The overhead carriage is open at the top, with gears, ropes and circuit boards inside. It needs a cover that keeps fingers out and dust off, and that a technician on a ladder can lift away.

Datum: column axis, z = 0 at the bridge's underside. The frame's top edge is flat all round at z = 75, and its outside runs from x = -239 to 239 and from y = -520 to 245. M3 threads are waiting at x = +-120, at y = -517 and y = 242. Inside, the rope pulley at x = 0, y = -33 reaches up to z = 73.

As the carriage travels, it passes under steelwork at z = 85. Nothing may touch, screw heads included. The ceiling's load limit is tight, so keep it light. Nobody sees this side. Yearly need: 150.

There are 10 mm between the frame and the steelwork above, so the lid is a flat sheet with nothing standing up from it. At 1.5 mm, with button heads 1.65 mm high, it leaves 6.8 mm free.

The frame supports it along all four edges, so it needs no folds to stiffen it: its own weight bends it by about 0.7 mm in the middle, and the rope pulley is 2 mm below. It covers the frame's full outline, 478 x 765 mm, with corners rounded to 3 mm for the technician's hands.

In aluminium 5052 it weighs 478 x 765 x 1.5 mm x 2.7 g/cm3 = 1.5 kg; the same sheet in steel would weigh 4.3 kg, overhead and on the ladder. It is laser-cut in one step, deburred all round so that its edges don't cut those hands, and stays bare, since it is out of sight and doesn't rust. Four 3.4 mm holes meet the M3 threads.

CAD program (CadQuery, mm):

```python
"""Carriage lid. Guards gears and ropes, and keeps dust off the boards.

Here z = 0 is the lid's underside, which lies on the frame's top edge, 75 above the bridge's underside."""

import cadquery as cq

BRIDGE_W = 650
PROFILE_W = 80
BEAM_X = (BRIDGE_W - PROFILE_W) / 2
PLATE_T, PLATE_FACE = 6, 46  # wheel plates, and their face from the profile's middle
FRAME_X = BEAM_X - PLATE_FACE - PLATE_T  # inner face of the side plates
FRAME_Y = (-520, 245)
LID_SCREWS = [(x, y) for x in (-120, 120) for y in (FRAME_Y[0] + PLATE_T / 2, FRAME_Y[1] - PLATE_T / 2)]
CLEAR = {3: 3.4, 4: 4.5, 5: 5.5, 6: 6.6, 8: 9, 10: 11, 12: 12.5}


lid = (
    cq.Workplane("XY")
    .center(0, sum(FRAME_Y) / 2)
    .rect(2 * (FRAME_X + PLATE_T), FRAME_Y[1] - FRAME_Y[0])
    .extrude(1.5)
    .edges("|Z")
    .fillet(3)
)
lid = lid.cut(cq.Workplane("XY").pushPoints(LID_SCREWS).circle(CLEAR[3] / 2).extrude(1.5))

result = lid
```
